The head half of a folding sun lounger needs a near side member, 5,000 a year, for use outdoors. Measured headward from the fold and down from the top edge, it takes four slat ends 45 × 18 mm from 34.75 at 69.5 mm pitch, 14 down; cross-rail ends 36 × 22 mm at 208.5 and 933, 51 down; legs 78 mm wide at 78 and 783, with shoulders 76 down, tongues 40 tall and 11.5 thick, and M6 bolts 15 either side, 65 down; an M8 backrest pivot at 294, 26 down, invisible from outside; M8 tie-plate bolts at 0 and 155, 56 down; and a rack screwed on inside at 362, 555, 631, 707 and 859, 63 down. The foot member, strap-hinged to the top edge with screws at 25 and 43, rests on this one when open; bending reaches 314 N·m at the nearer leg.

The legs' shoulders set the depth at 76 mm. I choose acacia 25 mm thick, sawn and CNC routed, with the grain lengthwise. Leg pockets 13.5 mm deep leave 11.5 mm outside them. Counting only that thickness, less a bolt hole, 314 N·m over 8,700 mm³ gives 36 MPa, against about 74 MPa.

The fold end is an S-shaped nose that runs 64 mm past the hinge line at the bottom, so the foot member lies on it. The rail is 1,029 mm long in all.

Slats and cross rails enter 11 mm deep pockets with 0.1 mm glue gaps and chamfered mouths. The leg pockets have 0.6 mm a side, so that swollen wood still fits. Pivot and tie-plate bolts go into threaded inserts in 22 mm blind holes, which leave 3 mm of wood and a clean outer face. Screw pilots for rack and hinge are 2.5 mm.

CAD program (CadQuery, mm):

```python
"""Near head rail."""

import cadquery as cq

EASE = 3  # radius of the eased edges
CORNER = 4
GLUE_GAP = 0.1
LAP_GAP = 0.6
RAIL_H, RAIL_T = 76, 25
HEAD_END = -965
SCARF = [(0, 0, 0), (2, -25, 35), (56, -55, 35), (64, -RAIL_H, 0)]  # x, y, corner radius
HOUSING, LEAD_IN = 11, 1  # depth of the mortises and chamfer of their mouths
PAST_SEAM = 10  # the eased edges run on past the seam, which stays sharp
SLAT_W = 45
SEAT_SLAT_T = 18
SLAT_DROP = 5  # below the rail's top edge
SEAT_PITCH = 69.5
HEAD_SLATS, FOOT_SLATS = 4, 12
SLAT_X = [(i + 0.5) * SEAT_PITCH for i in range(-HEAD_SLATS, FOOT_SLATS + 1)]  # the last is the end slat
SEAT_SLAT_Y = -SLAT_DROP - SEAT_SLAT_T / 2
STILE_H = 40
CROSS_W, CROSS_H = 36, 22
CROSS_X = [-933, -3 * SEAT_PITCH, 3 * SEAT_PITCH]
CROSS_Y = -STILE_H - CROSS_H / 2
LEG_T = 23
LEG_W = 78
HEAD_LEG_X = -783
MIDDLE_LEG_X = -78
LAP_H, LAP_T, LAP_R = 40, LEG_T / 2, 8
LAP_DEPTH = RAIL_T - LAP_T
LEG_BOLT_DX, LEG_BOLT_UP = (-15, 15), 11
LEG_BOLT_Y = LEG_BOLT_UP - RAIL_H
M6_HOLE = 7
INSERT_HOLE = 11
INSERT_DEPTH = 22
PIVOT_X, PIVOT_DROP = -294, 26
NOTCH_PITCH, NOTCHES = 76, 5
NOTCH_X = [-837 + i * NOTCH_PITCH for i in range(NOTCHES)]
RACK_SCREWS = [(x - 22, -63) for x in (NOTCH_X[0], *NOTCH_X[2:], -340)]  # none over the leg's lap
HINGE_IN, HINGE_SCREWS = 10, (25, 43)  # from the rail's outer face and from the pin
SPLICE_Y, SPLICE_HOLES = -56, (-155, 0, 110, 155)  # one each side of the middle leg's lap and two in the foot rail
SPLICE_BOLTS = [(x, SPLICE_Y) for x in SPLICE_HOLES]
PILOT = 2.5
RAIL_PILOT = 16
HINGE_PILOT = 24
HEAD_HOUSINGS = {"slat": ([(x, SEAT_SLAT_Y) for x in SLAT_X[:HEAD_SLATS]], SLAT_W, SEAT_SLAT_T),
                 "cross rail": ([(x, CROSS_Y) for x in CROSS_X[:2]], CROSS_W, CROSS_H)}


def inner_face():
    """The face of the rail that looks into the lounger."""
    return cq.Workplane("XY", origin=(0, 0, -RAIL_T / 2))


def mortises(centres, width, height, depth, gap=GLUE_GAP, radius=EASE):
    """Cutters for pockets with a gap all round in the inner face."""
    return (
        inner_face()
        .pushPoints(centres)
        .rect(width + 2 * gap, height + 2 * gap)
        .extrude(depth)
        .edges("|Z")
        .fillet(radius + gap)
    )


def drilled(points, diameter, depth):
    """Cutters for holes that are drilled into the inner face."""
    return inner_face().pushPoints(points).circle(diameter / 2).extrude(depth)


def leg_bolts(*legs_x, y=LEG_BOLT_Y):
    return [(x + dx, y) for x in legs_x for dx in LEG_BOLT_DX]


def scarf_waste():
    """What the S-shaped seam takes off the head rail."""
    points = [(x, y) for x, y, _ in SCARF] + [(100, -RAIL_H), (100, 0)]
    waste = cq.Workplane("XY").polyline(points).close().extrude(RAIL_T, both=True)
    for x, y, radius in SCARF:
        if radius:
            waste = waste.edges(cq.selectors.NearestToPointSelector((x, y, 0))).fillet(radius)
    return waste


# the board, with the edges of both faces eased
rail = (
    cq.Workplane("XY", origin=(HEAD_END, -RAIL_H, -RAIL_T / 2))
    .box(SCARF[-1][0] + PAST_SEAM - HEAD_END, RAIL_H, RAIL_T, centered=False)
    .edges("|Z")
    .fillet(CORNER)
    .faces("|Z")
    .edges()
    .fillet(EASE)
    .cut(scarf_waste())
)

# mortises for glued ends, with chamfered mouths that lead them in
for centres, width, height in HEAD_HOUSINGS.values():
    rail = rail.cut(mortises(centres, width, height, HOUSING))
mouths = rail.faces("<Z").val().innerWires()
rail = rail.newObject(mouths).edges().chamfer(LEAD_IN)

# laps for the legs
rail = rail.cut(
    mortises([(HEAD_LEG_X, -RAIL_H), (MIDDLE_LEG_X, -RAIL_H)], LEG_W, 2 * LAP_H, LAP_DEPTH, LAP_GAP, LAP_R)
)

# holes
hinge_pilots = (
    cq.Workplane("XZ")
    .pushPoints([(-x, RAIL_T / 2 - HINGE_IN) for x in HINGE_SCREWS])
    .circle(PILOT / 2)
    .extrude(HINGE_PILOT)
)
rail = (
    rail.cut(drilled(leg_bolts(HEAD_LEG_X, MIDDLE_LEG_X), M6_HOLE, 2 * RAIL_T))
    .cut(drilled(RACK_SCREWS, PILOT, RAIL_PILOT))
    .cut(drilled([(PIVOT_X, -PIVOT_DROP), *SPLICE_BOLTS[:2]], INSERT_HOLE, INSERT_DEPTH))
    .cut(hinge_pilots)
)

result = rail
```
